Design the carrier for a strip aerial, 50 x 9 x 0.8 mm, and its 1.2 mm coaxial lead, at the side of a small aircraft. It stands up past the edge of a metal plate at x 40 from the centre line, leaning out 15°, with its outer edge at x 61.5 level with the plate's underside. Below that underside it sits in a fork whose slot is 5.8 mm wide, begins at x 38.9 and is 27 mm deep. M2.5 screws cross the fork at x 51.9, 5 mm down, and x 48.4, 18 mm down; the lead leaves at the bottom. A thin lid will be glued over the aerial. Propeller circles of 127 mm radius are centred at x 148.5, 148.5 mm fore and aft. Hirers may push the tip sideways with 10 N, in sun and dust. Yearly need: 400.

The aerial must be enclosed by something that radio waves pass, so the blade is plastic: ASA, which stands sunlight, printed solid. It lies flat on the bed with the aerial's pocket upward. The layers then run along the blade, and a sideways push does not peel them apart.

It is 5.6 mm thick, 0.1 under the fork's slot on each side. At the plate 20.5 mm of width remain, and 10 N at the tip gives 10 × 81/(20.5 × 5.6²/6) = 8 MPa, before the small loss to the cable groove.

The pocket is 1.6 mm deep, and a 2 mm groove leads the coaxial cable down past the screws. The blade is 28 mm wide and rises 76 mm along its lean, which keeps it over 30 mm from the propeller circles. Its inner edge steps from x 39 in the fork to x 41 above, to pass the plate.

The model, in CadQuery:

```python
"""Antenna blade."""

import math
import cadquery as cq

M25_CLEAR = 2.7
PRINT_PLAY = 0.3                        # between the tang's top and the plate's underside
FIN_LEAN, FIN_W, FIN_T, FIN_FOOT, FIN_L, FIN_INNER = 15, 28, 5.6, 61.5, 76, 41
TANG_L = 23
TANG_INNER = 39
FIN_SCREW_IN, FIN_SCREW_ROWS, GROOVE_IN, GROOVE_W, GROOVE_KNEE = 8, (-5, -18), 3, 2, 2
RADIATOR_W = 9
RADIATOR_L = 50
RADIATOR_IN = 8
RADIATOR_UP = 14
POCKET = 1.6


def on_fin(inward, up):
    """A point of a blade, from the foot of its outer edge."""
    s, c = math.sin(math.radians(FIN_LEAN)), math.cos(math.radians(FIN_LEAN))
    return FIN_FOOT + up * s - inward * c, up * c + inward * s


def fin_at(inward, z):
    return FIN_FOOT + z * math.tan(math.radians(FIN_LEAN)) - inward / math.cos(math.radians(FIN_LEAN)), z


def fin_strip(width, start, end):
    return [on_fin(RADIATOR_IN + side * width / 2, up) for side, up in ((1, start), (-1, start), (-1, end), (1, end))]


FIN_KNEE = (FIN_INNER, (FIN_INNER - fin_at(FIN_W, 0)[0]) / math.tan(math.radians(FIN_LEAN)))
FIN_FACE = cq.Plane.named("XZ", origin=(0, FIN_T / 2, 0))
FIN_SCREWS = [fin_at(FIN_SCREW_IN, z) for z in FIN_SCREW_ROWS]
GROOVE = [(RADIATOR_IN, RADIATOR_UP), (GROOVE_IN, GROOVE_KNEE), (GROOVE_IN, -TANG_L - 4)]       # the coaxial lead's way: inward, up

shape = [(TANG_INNER, -TANG_L, 1), (*fin_at(0, -TANG_L), 1), (*on_fin(0, FIN_L), 0.8), (*on_fin(FIN_W, FIN_L), 5),
         FIN_KNEE, (FIN_INNER, -PRINT_PLAY), (TANG_INNER, -PRINT_PLAY)]
groove = [on_fin(inward + side * GROOVE_W / 2, up) for side in (-1, 1) for inward, up in GROOVE[::side]]

blade = cq.Workplane(FIN_FACE).polyline([corner[:2] for corner in shape]).close().extrude(FIN_T)
for x, z, radius in (corner for corner in shape if len(corner) == 3):
    blade = blade.edges(cq.selectors.NearestToPointSelector((x, 0, z))).fillet(radius)

strip = fin_strip(RADIATOR_W + 0.6, RADIATOR_UP - 0.3, RADIATOR_UP + RADIATOR_L + 0.3)
blade = (
    blade
    .cut(cq.Workplane(FIN_FACE).polyline(strip).close().extrude(POCKET))
    .cut(cq.Workplane(FIN_FACE).polyline(groove).close().extrude(POCKET))
    .cut(cq.Workplane(FIN_FACE).pushPoints(FIN_SCREWS).circle(M25_CLEAR / 2).extrude(FIN_T))
)

result = blade
```
